Air must not escape along a sliding rod that has two flats. Design the seal, 10,000 a year. Measure from the floor of its seat, positive toward the pressure.

- Rod: 7.95 mm round, 5.95 across the flats, edges rounded to about 0.5. It enters from the pressure side with a tip tapered to 7.0 x 5.35.
- Seat: 12 mm round, from 0 to 3.6, where a pressed-in bushing closes it.
- Ahead of the floor: a two-flat pocket, 10.6 x 8.6 and 1.3 deep, then a round 8.4 mm hole to the open air.
- Pressure: up to 10 bar, proof 15. The cylinder must start at 1 bar, so drag has to be small.
- Speed 500 mm/s, greased, 5 to 60 °C, workshop dust outside.
- It must keep its angle to the rod, and go in and out by hand.

Low drag at 1 bar and tightness at 10 bar call for lips that the air itself spreads. This is a U-cup in nitrile, which suits grease and 60 °C, compression moulded in its own tool.

It is round outside and two-flat inside. Free, the inner lip reaches 0.225 mm into the rod and the outer lip 0.2 mm into the seat. Roots of 0.75 mm let the lips bend easily. The heel is 11.9 mm and the length 3.3 mm, which leaves 0.3 mm of end room.

A collar 1.2 mm long runs forward into the pocket. Its flats hold the seal's angle, and its front edge wipes the rod. Free, the edge opens to 7.65 x 5.65 mm, which grips the rod by 0.15 mm a side and still lets its tip in. Moulded rubber of this size varies by about 0.1 mm either way across the opening, so at least 0.1 mm a side is left. An edge of 7.9 x 5.9 mm would grip by only 0.025 mm a side: some seals would then stand 0.025 mm clear of the rod and let dust past.

The inner lip's free opening is 7.5 x 5.5 mm, larger than the rod's tip. Both sealing edges have a 0.5 mm bevel behind them. The inner one leads the rod in, and together they put the mould's parting line on the end face, away from the edges.

CAD program (build123d, mm):

```python
"""Rod seal. A U-cup, round outside and two-flat inside, heel on z = 0, with a two-flat wiper collar in front."""

from build123d import *

LEAD_IN = 0.3
SEAT_D = 12  # one straight seat: an 8 x 12 U-cup lies on its floor, and the bushing closes it
ROD_D, ROD_FLATS = 8, 6  # a 6 mm spanner fits the flats
ROD_BLEND = 0.5
SEAL_W = 3.3
SEAL_HEEL = 1.2
SEAL_PLAY = 0.05
INNER_LIP_GRIP, OUTER_LIP_GRIP = 0.25, 0.2
LIP_BEVEL = 0.5  # from the sealing edges to the end face, where the inner lip opens wider than the rod
LIP_END_T, LIP_ROOT_T = 0.55, 0.75
WIPER_LENGTH, WIPER_WALL = 1.2, 1.25  # its flats clock the seal in the pocket
WIPER_GRIP = 0.175  # at its front edge, from the nominal section; 0.15 a side on the real rod


def two_flats(grow=0.0, z=0.0):
    """The rod's nominal section, grown all round, at height z."""
    with BuildSketch(Plane.XY.offset(z)) as section:
        Circle(ROD_D / 2 + grow)
        Rectangle(ROD_FLATS + 2 * grow, 2 * ROD_D, mode=Mode.INTERSECT)
        fillet(section.vertices(), ROD_BLEND + grow)
    return section.sketch


def half_section(*points):
    """A section to revolve about Z, from (diameter, z) points."""
    with BuildSketch(Plane.XZ) as section:
        Polygon(*[(d / 2, z) for d, z in points], align=None)
    return section.sketch


def seal_cup():
    """The room between the rod seal's two lips, which the air spreads."""
    floor_d, mouth_d = SEAT_D - 2 * (SEAL_PLAY + LIP_ROOT_T), SEAT_D - 2 * LIP_END_T
    with BuildPart() as cup:
        revolve(half_section((0, SEAL_HEEL), (floor_d, SEAL_HEEL), (mouth_d, SEAL_W), (0, SEAL_W)), Axis.Z)
        loft([two_flats(SEAL_PLAY + LIP_ROOT_T, SEAL_HEEL), two_flats(SEAL_PLAY + LIP_END_T, SEAL_W)], ruled=True, mode=Mode.SUBTRACT)
    return cup.part


heel_d, edge = SEAT_D - 2 * SEAL_PLAY, SEAL_W - LIP_BEVEL
outside = [(heel_d, 0), (heel_d, SEAL_HEEL), (SEAT_D + 2 * OUTER_LIP_GRIP, edge), (SEAT_D, SEAL_W)]
inside = [(-WIPER_GRIP, -WIPER_LENGTH), (SEAL_PLAY, 0), (SEAL_PLAY, SEAL_HEEL), (-INNER_LIP_GRIP, edge), (SEAL_PLAY, SEAL_W)]
with BuildPart() as seal:
    revolve(half_section((0, 0), *outside, (0, SEAL_W)), Axis.Z)
    extrude(two_flats(WIPER_WALL), -WIPER_LENGTH)
    chamfer(seal.edges().group_by(Axis.Z)[0], LEAD_IN)
    loft([two_flats(grow, z) for grow, z in inside], ruled=True, mode=Mode.SUBTRACT)
    add(seal_cup(), mode=Mode.SUBTRACT)

result = seal.part
```
